- Lower half of a 44 g quadcopter's airframe; carries motors, battery and electronics.
- Datum: middle of the seam, z up, nose toward -y.
- Motors: four cans, 7 x 20 mm, upright at (±32, ±32), lower ends at z = -13. Leads leave underneath and run inside to the hull. Thrust 0.22 N each.
- Battery: 20 x 31 x 7.5 mm, swelling by a tenth, with a 2 mm foam pad on top; enters from the tail, latches, and is freed by a fingertip.
- Circuit board: 21.6 x 36 mm, on screws at (±7.7, -8) and (±7.7, 16.6), seats at z = 0.8. The battery's socket hangs under it, 6 mm wide and down to z = -2.1, with its mouth in the tail at y = 23.6.
- Floor sensor: 5.6 mm lens looking down at y = -16.2.
- Upper shell: 1.4 mm screws at (±12.8, -6.2), (±12.8, 18.5) and 9.7 mm inward of each motor, where its 3 mm spigots reach z = -2.3.
- Guard: one clip round the outer side of each motor's pod, pushed on from above; its lower edge stops at z = -3.4.
- Rubber feet: 2.4 mm stems under the motors, through 1.1 mm floors at z = -16.6.
- Falls of 1 m; every gram counts.
- 20,000 a year.

Weight and falls point to a thin, tough shell: ABS, injection moulded, with 1.05 mm general walls. Each motor stands on a 0.6 mm ledge in its pod. The pocket narrows from 6.98 to 6.92 mm across over the last 2.5 mm and is wider above, so the can presses in only at the end. A fairing on the pod's inner side gives the leads their channel.

The battery tunnel is 20.4 x 8.3 mm at the front and widens toward the tail by 0.6 degrees a side, so that a slide can draw out. Its roof carries the board's four posts.

The latch is cut from the tunnel's floor: a tongue with a 0.8 mm catch. A vent in front of the catch leaves two strips, about 2.3 x 1.15 mm and 14 mm long. Pressing them down 0.8 mm takes 3 x 2300 x 0.58 x 0.8 / 14.3³, about 1 N, at roughly 15 MPa, under half of ABS's yield strength.

The part in build123d (millimetres):

```python
"""Lower shell."""

import functools
import math
from bisect import bisect
from itertools import accumulate
from build123d import *

UP, DOWN = 1, -1
DRAFT = 1
MOTOR_PITCH = 64
ARM_REACH = MOTOR_PITCH / math.sqrt(2)
WALL = 1.05
ROTORS = [("front right", 225, 1, 73), ("front left", 315, -1, 87), ("rear left", 45, 1, 14), ("rear right", 135, -1, 3)]
HULL = [(-24, 11.5, 5.8, 8.6, 2.4, 2.8), (-13, 13.8, 6.4, 9.6, 2.4, 2.8), (-6, 15.4, 6.6, 9.8, 2.5, 2.8), (1, 15.9, 6.6, 9.8, 2.6, 2.8), (9, 15.5, 6.6, 9.8, 2.6, 2.8), (16, 14.2, 6.2, 9.4, 2.6, 2.8), (23.5, 13.2, 5.8, 9, 2.6, 2.8)]
HULL_ENDS = dict(start=(9, "dome"), end=(3.5, "flat"))
FRONT_ARM = [(8, 8.5, 5.3, 5.6, 2.3, 2.3), (15, 8, 5.4, 5.2, 2.3, 2.3), (20, 5.8, 4.9, 4, 2.3, 2.3), (25, 4, 3.9, 3.1, 2.3, 2.3), (31, 3.1, 3.2, 2.6, 2.3, 2.3), (36, 3.5, 3.1, 2.5, 2.3, 2.3), (44, 3.8, 3.4, 2.8, 2.3, 2.3)]
REAR_ARM = [(13, 6, 4.9, 4.6, 2.4, 2.4), (19, 5.4, 4.7, 4.2, 2.4, 2.4), (25, 4, 3.8, 3.2, 2.4, 2.4), (31, 3.1, 3, 2.7, 2.3, 2.3), (36, 3.5, 3, 2.5, 2.3, 2.3), (44, 3.8, 3.2, 2.8, 2.3, 2.3)]
REAR_ARM_DRIFT = [5.2, 4.2, 2.6, 0.8, 0, 0]  # the rear arms curve toward the tail
ARM_BLEND = 3
MOTOR_D = 7
MOTOR_L = 20
MOTOR_TOP = 7
MOTOR_Z = MOTOR_TOP - MOTOR_L
MOTOR_GRIP = 0.08
POD_R, POD_WAIST_R, POD_END_R, POD_DEPTH, POD_FLOOR = 4.7, 4.5, 3.4, 16.6, 1.1
FAIRING = [(0, 5.6, 2.5), (-14, 3.2, 2.1), (-16.2, 1.6, 2)]
RIB_AT, RIB_R, RIB_END = 4.4, 1.7, -11.5
POD_SLOT_W, POD_SLOT_R, POD_SLOT_Z = 1.6, 2.3, -10.6
FOOT_STEM_D = 2.4
CELL_W, CELL_L, CELL_T = 20, 31, 7.5  # 752030 pouch with its protection board
BAY_W, BAY_H, BAY_FRONT, BAY_ROOF = 21.1, 9, -11, -2.4
TUNNEL_L, TUNNEL_DRAFT, CELL_PLAY, CELL_SWELL = 64, 0.6, 0.4, 0.8
BAY_Z = BAY_ROOF - WALL - BAY_H / 2
BELLY_Z, BELLY_REAR = BAY_Z - BAY_H / 2 - WALL, 21.5
BELLY_W, BELLY_L, BELLY_Y = BAY_W + 2 * WALL + 0.3, BELLY_REAR - BAY_FRONT + WALL + 0.3, (BAY_FRONT - WALL + BELLY_REAR) / 2
BAY_FLOOR = Pos(0, BAY_FRONT, BAY_Z - (CELL_T + CELL_SWELL) / 2) * Rot(-TUNNEL_DRAFT, 0, 0)
TONGUE_W, TONGUE_ROOT, TONGUE_END, TONGUE_SLIT = 10, 6, 26, 1.2
CATCH_W, CATCH_H, CATCH_LAND, CATCH_RAMP, CATCH_AT = 5, 0.8, 1, 2, CELL_L + 0.3
TURRET_Y, TURRET_D, TURRET_Z, LENS_D, SENSOR_Z = -16.2, 8.4, -9.6, 5.6, -5.4
TAIL_W = 9
SMALL_SCREW, SMALL_PILOT, SMALL_CLEAR = (1.4, 5, 2.7, 1.16), 1.1, 1.6  # thread, length, head, head height
SHELL_SCREWS = [(x, y) for y in (-6.2, 18.5) for x in (-12.8, 12.8)]
SHELL_SEAT_Z, SHELL_BOSS_D, SHELL_WELL_D = -2.2, 3, 3.1
ARM_SCREW_AT, ARM_SEAT_Z, ARM_PAD_D, ARM_SPIGOT_Z, ARM_SPIGOT_PLAY = 9.7, -3.5, 5, -2.3, 0.05  # from the motor's axis
BOARD_POSTS = [(x, y) for y in (-8, 16.6) for x in (-7.7, 7.7)]
POST_TOP, POST_D = 0.8, 3.6
SPACER_L = 2
SPACER_T = 0.2
BOARD_SEAT_Z = POST_TOP + SPACER_L + SPACER_T
CLIP_BOTTOM = -3.4


def arch(x, y, half, high, full, base, slope):
    """Half a superellipse across X, standing on z = base; its sides lean in by slope, the draft."""
    rise = high - base
    lean = min(slope * abs(rise), 0.6 * half)
    turns = [k * math.pi / 400 for k in range(401)]
    ups = [abs(math.sin(t)) ** (2 / full) if 0 < k < 400 else 0 for k, t in enumerate(turns)]
    fine = [Vector(x, y + (half - lean * u) * math.copysign(abs(math.cos(t)) ** (2 / full), math.cos(t)), base + rise * u) for t, u in zip(turns, ups)]
    run = [0, *accumulate((b - a).length for a, b in zip(fine, fine[1:]))]
    spots = [(bisect(run, s := run[-1] * k / 12) - 1, s) for k in range(1, 12)]
    points = [fine[0], *(fine[i] + (fine[i + 1] - fine[i]) * ((s - run[i]) / (run[i + 1] - run[i])) for i, s in spots), fine[-1]]
    ways = [Vector(0, -lean, way * rise).normalized() * (run[-1] / 12) for way in (1, -1)]
    return Wire([Edge.make_spline(points, ways, parameters=list(range(13)), scale=False), Edge.make_line(points[-1], points[0])])


def rounded(row, depth, how):
    """Rows that close an end over depth: a "dome", or "flat" with an edge of that radius."""
    x, half, high, *rest = row
    shares = (0.15, 0.3, 0.45, 0.6, 0.72, 0.82, 0.9, 0.96, 0.99, 1)
    size = lambda whole, f: whole * f if how == "dome" else whole - abs(depth) * (1 - f)
    return [(x + depth * (1 - math.sqrt(1 - f * f)), size(half, f), size(high, f), *rest) for f in shares]


def even(rows, count=26):
    """Rows at even steps, on curves that pass through the given ones without overshoot."""
    steps = [math.hypot(b[0] - a[0], max(abs(b[1] - a[1]), abs(b[2] - a[2]))) for a, b in zip(rows, rows[1:])]
    rates = [[(v - u) / h for u, v in zip(a, b)] for a, b, h in zip(rows, rows[1:], steps)]
    slopes = [rates[0], *([2 * p * q / (p + q) if p * q > 0 else 0 for p, q in zip(a, b)] for a, b in zip(rates, rates[1:])), rates[-1]]
    out = []
    for i in range(count):
        s, k = i * sum(steps) / (count - 1), 0
        while k < len(steps) - 1 and s > steps[k]:
            s, k = s - steps[k], k + 1
        t, h = s / steps[k], steps[k]
        out.append([(1 + 2 * t) * (1 - t) ** 2 * a + t * (1 - t) ** 2 * h * p + t * t * (3 - 2 * t) * b + t * t * (t - 1) * h * q for a, b, p, q in zip(rows[k], rows[k + 1], slopes[k], slopes[k + 1])])
    return out


def neighbours(rows):
    return [(rows[max(k - 1, 0)], rows[min(k + 1, len(rows) - 1)]) for k in range(len(rows))]


def body(rows, side, wall=0, start=None, end=None, heading=90, drift=None):
    """The half of a smooth body that lies above or below the seam; with wall, the room inside it. drift: how far each row stands to the left."""
    rows = [(r[0], r[1], r[2 if side == UP else 3], r[4 if side == UP else 5], y) for r, y in zip(rows, drift or [0] * len(rows))]
    flare = lambda a, b: math.hypot(1, (abs(b[1] - a[1]) + abs(b[4] - a[4])) / (b[0] - a[0]))
    rows = [(r[0], r[1] - wall * flare(a, b), r[2] - wall * math.hypot(1, (b[2] - a[2]) / (b[0] - a[0])), *r[3:]) for r, (a, b) in zip(rows, neighbours(rows))]
    if start:
        rows = rounded((rows[0][0] + wall, *rows[0][1:]), start[0] - wall, start[1]) + rows[1:]
    if end:
        rows = rows[:-1] + rounded((rows[-1][0] - wall, *rows[-1][1:]), wall - end[0], end[1])[::-1]
    rows, base, slope = even(rows), -0.3 * side if wall else 0, math.tan(math.radians(1.5))
    arches = [arch(x, y, half, side * high, full, base, slope * min(flare(a, b), 4)) for (x, half, high, full, y), (a, b) in zip(rows, neighbours(rows))]
    return Solid.make_loft([wire.rotate(Axis.Z, heading) for wire in arches])


@functools.cache
def hull(side, wall=0):
    return body(HULL, side, wall, **HULL_ENDS)


@functools.cache
def arms(side, wall=0):
    front = [body(FRONT_ARM, side, wall, heading=heading) for _, heading, _, _ in ROTORS[:2]]
    return front + [body(REAR_ARM, side, wall, heading=heading, drift=[hand * y for y in REAR_ARM_DRIFT]) for _, heading, hand, _ in ROTORS[2:]]


def pods():
    """The four motor places; at each, +x points away from the hull."""
    return PolarLocations(ARM_REACH, len(ROTORS), start_angle=ROTORS[0][1])


def turned(*corners):
    """A solid of revolution about Z from corners (r, z), or (r, z, fillet radius)."""
    with BuildPart() as part:
        with BuildSketch(Plane.XZ) as section:
            Polygon(*[c[:2] for c in corners], align=None)
            for r, z, radius in (c for c in corners if len(c) == 3):
                fillet(section.vertices().sort_by_distance((r, z, 0))[0], radius)
        revolve(axis=Axis.Z)
    return part.part


def pin(d, root, tip, draft=DRAFT):
    """A drafted round about Z, d across at its tip and wider at its root."""
    return turned((0, root), (d / 2 + abs(tip - root) * math.tan(math.radians(draft)), root), (d / 2, tip), (0, tip))


def pilot_hole(d, mouth, bottom):
    """A cored hole for a thread-forming screw, with its lead-in."""
    way = math.copysign(1, bottom - mouth)
    r, taper = d / 2 + 0.02, abs(bottom - mouth) * math.tan(math.radians(0.6))
    return turned((0, mouth - 0.1 * way), (r + 0.25, mouth - 0.1 * way), (r, mouth + 0.2 * way), (r - taper, bottom), (0, bottom))


def tapered(length, width, root, tip, radius=0, draft=DRAFT):
    """A drafted block about Z, length by width at its root and smaller at its tip."""
    with BuildPart() as block:
        with BuildSketch(Plane.XY.offset(root) if tip > root else Plane.XY.offset(root).reverse()):
            RectangleRounded(length, width, radius) if radius else Rectangle(length, width)
        extrude(amount=abs(tip - root), taper=draft)
    return block.part


def hull_with_arms(side):
    """The arms blend into the hull's flanks."""
    with BuildPart() as part:
        add(hull(side))
        add(arms(side))
        roots = [edge for edge in part.edges() if side * (edge @ 0.5).Z > 1 and 5 < abs((edge @ 0.5).X) < 17 and abs((edge @ 0.5).Y) < 23]
        fillet(roots, ARM_BLEND)
    return part.part


def arm_screws():
    return PolarLocations(ARM_REACH - ARM_SCREW_AT, len(ROTORS), start_angle=ROTORS[0][1])


def fairing(wall=0):
    """The swelling on a pod's inner side in which the motor's leads rise; with wall, their channel."""
    with BuildPart() as part:
        for z, reach, r in FAIRING:
            z = min(max(z + (0.3 if wall and not z else 0), WALL - POD_DEPTH + 0.2 if wall else z), 0.3)
            with BuildSketch(Plane.XY.offset(z)):
                with Locations((-reach / 2 - 0.25, 0)):
                    SlotCenterToCenter(reach - 0.5, 2 * (r - wall))
        loft(ruled=True)
    return part.part


def pod_slots():
    """One in each side of a pod's lower end."""
    with BuildPart() as slots:
        with GridLocations(0, 2 * POD_SLOT_R + 3, 1, 2):
            add(tapered(POD_SLOT_W, 3, -POD_DEPTH - 0.3, POD_SLOT_Z))
    return slots.part


@functools.cache
def lower_skin():
    with BuildPart() as belly:
        with Locations((0, BELLY_Y)):
            add(tapered(BELLY_W, BELLY_L, -1, BELLY_Z, 2.6))
        fillet(belly.edges().group_by(Axis.Z)[0], 2.2)
        # The end of the battery's tongue, which a fingertip presses down
        with Locations((0, TONGUE_END - 5)):
            add(tapered(TONGUE_W + 0.3, 10, BELLY_Z + WALL + CATCH_H + 0.3, BELLY_Z, 1.5))
    with BuildPart() as pod:
        add(turned((0, 0), (POD_R, 0), (POD_WAIST_R, MOTOR_Z, 4), (POD_END_R, -POD_DEPTH), (0, -POD_DEPTH)))
        add(fairing())
        add(pod_slots(), mode=Mode.SUBTRACT)
        # The rib on which the guard's clip stops
        with Locations((RIB_AT, 0)):
            add(turned((0, CLIP_BOTTOM), (RIB_R, CLIP_BOTTOM), (RIB_R - 0.4, RIB_END, 1), (0, RIB_END)))
        # Seat of the arm's screw
        with Locations((-ARM_SCREW_AT, 0)):
            add(turned((0, -1), (ARM_PAD_D / 2 + 0.15, -1), (ARM_PAD_D / 2, ARM_SEAT_Z, 0.7), (0, ARM_SEAT_Z)))
    with BuildPart() as skin:
        add(hull_with_arms(DOWN))
        add(belly.part)
        with Locations((0, TURRET_Y)):
            add(turned((0, -3), (TURRET_D / 2 + 0.2, -3), (TURRET_D / 2, TURRET_Z, 0.8), (0, TURRET_Z)))
        with pods():
            add(pod.part)
    return skin.part


@functools.cache
def lower_room():
    """All that is hollow in the lower shell, above and beside the battery tunnel.."""
    seat = (MOTOR_D - MOTOR_GRIP) / 2
    floor = POD_FLOOR - POD_DEPTH
    with BuildPart() as pocket:
        add(turned((0, 0.3), (seat + 0.4, 0.3), (seat + 0.22, -0.5), (seat + 0.07, MOTOR_Z + 2.8), (seat + 0.03, MOTOR_Z + 2.5), (seat, MOTOR_Z), (seat - 0.6, MOTOR_Z), (seat - 0.9, floor), (0, floor)))
        add(fairing(WALL))
        add(pod_slots(), mode=Mode.SUBTRACT)
        with Locations((-ARM_SCREW_AT, 0)):
            r = SHELL_BOSS_D / 2 + ARM_SPIGOT_PLAY
            add(turned((0, ARM_SPIGOT_Z), (r, ARM_SPIGOT_Z), (r + 0.02, ARM_SPIGOT_Z + 0.75), (r + 0.35, ARM_SPIGOT_Z + 1.5), (0, ARM_SPIGOT_Z + 1.5)))
    with BuildPart() as room:
        add(hull(DOWN, WALL))
        add(arms(DOWN, WALL))
        with pods():
            add(pocket.part)
        # Roof and walls of the battery tunnel
        with Locations((0, BAY_FRONT - WALL + 20)):
            add(tapered(BAY_W + 2 * WALL + 0.4, 40.4, BELLY_Z - 1, BAY_ROOF, 1), mode=Mode.SUBTRACT)
        with Locations(*SHELL_SCREWS):
            add(pin(SHELL_WELL_D + 1.8, BELLY_Z, 0.5), mode=Mode.SUBTRACT)
        # Seat of the flow sensor
        with Locations((0, TURRET_Y)):
            add(pin(TURRET_D - 0.6, BELLY_Z, SENSOR_Z), mode=Mode.SUBTRACT)
            with Locations((0, TURRET_D / 2 - 0.7)):
                add(tapered(6.6, 3, BELLY_Z, SENSOR_Z), mode=Mode.SUBTRACT)
            add(turned((0, SENSOR_Z + 0.1), (LENS_D / 2 + 0.4, SENSOR_Z + 0.1), (LENS_D / 2 + 0.14, SENSOR_Z - 0.4), (LENS_D / 2 + 0.1, TURRET_Z + 1), (0, TURRET_Z + 1)))
    return room.part


@functools.cache
def lower_openings():
    """Screw wells, the belly's vents, the sensor's window and the holes for the feet.."""
    with BuildPart() as openings:
        with Locations(*SHELL_SCREWS):
            add(pin(SHELL_WELL_D, BELLY_Z, SHELL_SEAT_Z, 0.6))
            add(pin(SMALL_CLEAR, SHELL_SEAT_Z - 0.5, 0.5))
        with arm_screws():
            add(pin(SMALL_CLEAR, ARM_SEAT_Z - 0.5, ARM_SPIGOT_Z + 0.1))
        # The middle vent lets the mould's steel up to the catch's face; the two slits free the tongue
        with Locations(BAY_FLOOR * Pos(0, CATCH_AT / 2 - 0.8)):
            add(tapered(CATCH_W + 0.4, CATCH_AT + 1.7, -2, CATCH_H + 0.2))
        with Locations((0, (TONGUE_ROOT + TONGUE_END) / 2 + 1)):
            with GridLocations(TONGUE_W + TONGUE_SLIT, 0, 2, 1):
                add(tapered(TONGUE_SLIT, TONGUE_END - TONGUE_ROOT + 2, BELLY_Z - 0.5, BELLY_Z + WALL + 0.3, 0.5, 0.6))
        with Locations((0, TURRET_Y)):
            add(turned((0, TURRET_Z - 0.2), (LENS_D / 2 + 0.2, TURRET_Z - 0.2), (LENS_D / 2 - 0.6, TURRET_Z + 1.2), (0, TURRET_Z + 1.2)))
        with pods():
            add(pin(FOOT_STEM_D, -POD_DEPTH - 0.3, POD_FLOOR - POD_DEPTH + 0.1))
    return openings.part


@functools.cache
def battery_tunnel():
    """Widens toward the tail, and leaves the pouch a tenth of its thickness to swell. The pack rides in over the catch's ramp,
    and its foam pad, squeezed by a third, keeps it down behind the catch.."""
    with BuildPart() as catch:
        with BuildSketch(Plane.YZ):
            crest = CATCH_AT + CATCH_LAND
            Polygon((-1, -0.5), (crest + CATCH_RAMP, -0.5), (crest + CATCH_RAMP, 0), (crest, CATCH_H), (-1, CATCH_H), align=None)
        extrude(amount=CATCH_W / 2, both=True)
    with BuildPart() as tunnel:
        with BuildSketch(Plane((0, BAY_FRONT, BAY_Z), (1, 0, 0), (0, 1, 0))):
            RectangleRounded(CELL_W + CELL_PLAY, CELL_T + CELL_SWELL, 1.6)
        extrude(amount=TUNNEL_L, taper=-TUNNEL_DRAFT)
        with Locations(BAY_FLOOR):
            add(catch.part, mode=Mode.SUBTRACT)
    return tunnel.part


def tail_notch():
    """The lower half of the opening round the battery's socket.."""
    return Pos(0, HULL[-1][0]) * tapered(TAIL_W, 6, 0.3, BAY_ROOF, draft=2)


def board_posts():
    with BuildPart() as posts:
        with Locations(*BOARD_POSTS):
            add(pin(POST_D, BAY_ROOF - 0.3, POST_TOP))
    return posts.part


def post_pilots():
    with BuildPart() as pilots:
        with Locations(*BOARD_POSTS):
            add(pilot_hole(SMALL_PILOT, POST_TOP, BOARD_SEAT_Z - SMALL_SCREW[1] - 0.5))
    return pilots.part


with BuildPart() as shell:
    add(lower_skin())
    add(lower_room(), mode=Mode.SUBTRACT)
    add(battery_tunnel(), mode=Mode.SUBTRACT)
    add(tail_notch(), mode=Mode.SUBTRACT)
    add(lower_openings(), mode=Mode.SUBTRACT)
    add(board_posts())
    add(post_pilots(), mode=Mode.SUBTRACT)

result = shell.part
```
